The thin end of a prosthetic finger's knuckle shaft needs a bearing in an aluminium lug. The lug is 2 mm thick with a 7 mm hole, and the shaft's end is ground to 2.97 mm. On the finger side, at one of its two places in a hand, the end face of a bevel gear's hub, 5.45 mm across, turns 0.5 mm from the lug and pushes toward it with up to 53 N. That distance sets the gear's mesh and must be adjustable by a few hundredths when the hand is built. On the other side a second lug lies flat against the first, so nothing may stand out there. The shaft's end has a 0.2 mm chamfer and stops 0.15 mm short of that side.

The shaft turns slowly, back and forth, in grease. The hardest load is a knock on the open finger, which presses the shaft sideways into this bearing with about 300 N. It shares its shaft with other bearings, and all must line up. We need twenty a year.

The gear's push calls for a flange, and the flat lug behind means it can only be on the finger side. It is 9 mm across and 0.6 mm thick, so it covers the gear's hub and rests on a 1 mm ring of the lug. Its face can be skimmed in the lathe to set the mesh. A flange of 0.5 mm would have no metal to spare, and skimming could only bring the gear nearer to the lug. This one has 0.1 mm to spare, and is skimmed to suit the gear, or to 0.5 mm where there is none.

The body is 7.03 mm for a press fit in the 7 mm hole, and ends flush with the back of the lug. The press closes the bore slightly, so it is reamed to 3 mm after fitting, in line with the others. A bore turned to 3 mm would leave the reamer almost nothing to cut and so no way to line it up, so it is turned to 2.8 mm. Once it is reamed, the shaft has 0.03 mm of play.

Skimming and reaming cut into the bore's chamfers, so these are turned 0.4 mm deep at the flange and 0.3 mm at the back, and 0.2 mm of each is left.

The finished chamfer takes 0.2 mm at the flange, and the shaft's full diameter ends 0.15 + 0.2 = 0.35 mm from the back of the lug. With the flange skimmed to 0.5 mm, the shaft thus bears over 2.5 − 0.2 − 0.35 = 1.95 mm, and the knock gives 300/(3 × 1.95) = 51 MPa. Phosphor bronze takes that as an occasional load and runs well in grease against a ground shaft. All its surfaces are round, so it is turned from bar.

CAD program (FreeCAD, mm):

```python
"""Nose bush."""

import FreeCAD as App
import Part
from FreeCAD import Vector

SLEEVE_EDGE = 0.2
LUG_T = 2
BUSH_FIT = 7.03
BUSH_FLANGE = 9
SKIM = 0.1  # spare metal on the flange's face, to set the mesh
FLANGE_T = 0.5 + SKIM
BUSH_L = LUG_T + FLANGE_T
NOSE_D = 3
REAM = 0.2  # left in the bore, which is reamed to NOSE_D after fitting


def bush_profile():
    r, c, flange = BUSH_FIT / 2, SLEEVE_EDGE, BUSH_FLANGE / 2
    return [(flange, 0), (flange, FLANGE_T), (r, FLANGE_T), (r, BUSH_L - c), (r - c, BUSH_L)]


def turned(*profile):
    points = [Vector(x, 0, z) for x, z in profile]
    face = Part.Face(Part.makePolygon(points + points[:1]))
    return face.revolve(Vector(0, 0, 0), Vector(0, 0, 1), 360)


bore = NOSE_D - REAM

# Skimming and reaming leave SLEEVE_EDGE of each chamfer
r, back = bore / 2, SLEEVE_EDGE + REAM / 2
front = back + SKIM

result = turned((r, front), (r + front, 0), *bush_profile(), (r + back, BUSH_L), (r, BUSH_L - back))
Part.show(result)
```
